Six a year of a small support, please. It is the lower half of a holder for air fittings with a round body of 20 mm, beside a compressor that shakes the board.

The pipe's axis runs 18 mm above the board. Only 16 mm of bare pipe is free along that axis. The board has M3 tapped holes 13.5 mm to each side of it. The upper half comes down to 18.5 mm above the board, and its screws pass through your part into the board; they must be able to pull that half tight on the pipe.

The heaviest fitting, with its share of hose, is about 0.2 kg and sees up to 2 g. Compression can warm the pipe to 68 °C.

At 68 °C a PLA print would sag, so I print it in PETG, which needs no tool for six a year.

The shape is a block 35 mm across the pipe and 10 mm along it, with a half-round seat of 10 mm radius. It leaves 3 mm of bare pipe free at each side. Under the pipe there are 8 mm of material.

The top face stops at 17.5 mm, half a millimetre below the axis. With the upper half starting at 18.5 mm, a gap of 1 mm remains, so the screws press on the pipe before the two halves can meet.

The load is only about 4 N, so the screw holes decide the walls. They are 3.4 mm, to pass an M3 screw freely after printing, and leave about 1.8 mm to the seat and 2.3 mm to the outside. It prints standing on its base, without support.

The part in build123d (millimetres):

```python
"""Pipe clip. A cradle for a pipe that lies along x."""

from build123d import *

M3_CLEAR = 3.2
PORT_H = 18  # the pipe's axis above the board
CLIP_SEAT = 20
CLIP_W = 10
CLIP_L = 35
CLIP_SCREW = 13.5
CLIP_GAP = 1
SUB = Mode.SUBTRACT

with BuildPart() as part:
    with BuildSketch(Plane.YZ):
        Rectangle(CLIP_L, PORT_H - CLIP_GAP / 2, align=(Align.CENTER, Align.MIN))
        with Locations((0, PORT_H)):
            Circle(CLIP_SEAT / 2, mode=SUB)
    extrude(amount=CLIP_W / 2, both=True)
    with GridLocations(0, 2 * CLIP_SCREW, 1, 2):
        Hole(M3_CLEAR / 2 + 0.1)

result = part.part
```
